A bracket is bolted to the outside of a square steel tube with 4 mm walls, and this piece takes its two M8 screws on the inside. The tube's bore is 112 mm square with 6 mm corner radii. The screws lie on one level line, 3 and 37 mm to the same side of the wall's middle, and stand 10 mm out of the inner face. A 50 N push on the bracket's 0.8 m tall mast pulls on the pair with about 2.3 kN. From 42 mm above the screw line, a cylinder leaves only 9 mm beside the wall. The piece goes in through the tube's open lower end. 60 a year.

The tube's own 4 mm wall would give an M8 screw only three threads. A 10 mm steel plate gives eight, and uses all the screw that reaches inside.

Loose nuts would press on two small spots of thin wall. I make the plate 96 x 70 mm, so the 2.3 kN spreads over a wide area towards the tube's stiff corners. The bore is flat over 100 mm between its radii, so 96 mm lies flush with 2 mm to spare each side. With 35 mm above the screw line, the plate stays 7 mm below the cylinder, which it would foul at this thickness.

Laser-cut S235 with 6 mm corners does the job. The two threads are tapped in a jig, off-centre to match the bracket, and zinc protects it inside the tube.

The model, in OpenSCAD:

```openscad
// Nut plate. Backs the tube's wall behind the bracket; x = 0 is the wall's middle, y = 0 the screw line, and the face at z = 10 lies on the wall.

$fn = 96;

carrier_screws = [3, 37];
nut_plate = [96, 70, 10];
corner_r = 6;
screw_d = 8;
eps = 0.01;

w = nut_plate[0];
h = nut_plate[1];
t = nut_plate[2];

module rounded_rectangle(size, r) {
    offset(r = r)
        square([size[0] - 2 * r, size[1] - 2 * r], center = true);
}

// Holes of diameter d, from the face at z = 0 down to depth.
module drill(places, d, depth) {
    for (p = places)
        translate([p[0], p[1], p[2] - depth - eps])
            cylinder(d = d, h = depth + 2 * eps);
}

difference() {
    linear_extrude(height = t)
        rounded_rectangle([w, h], corner_r);
    drill([for (u = carrier_screws) [u, 0, t]], screw_d, t);
}
```
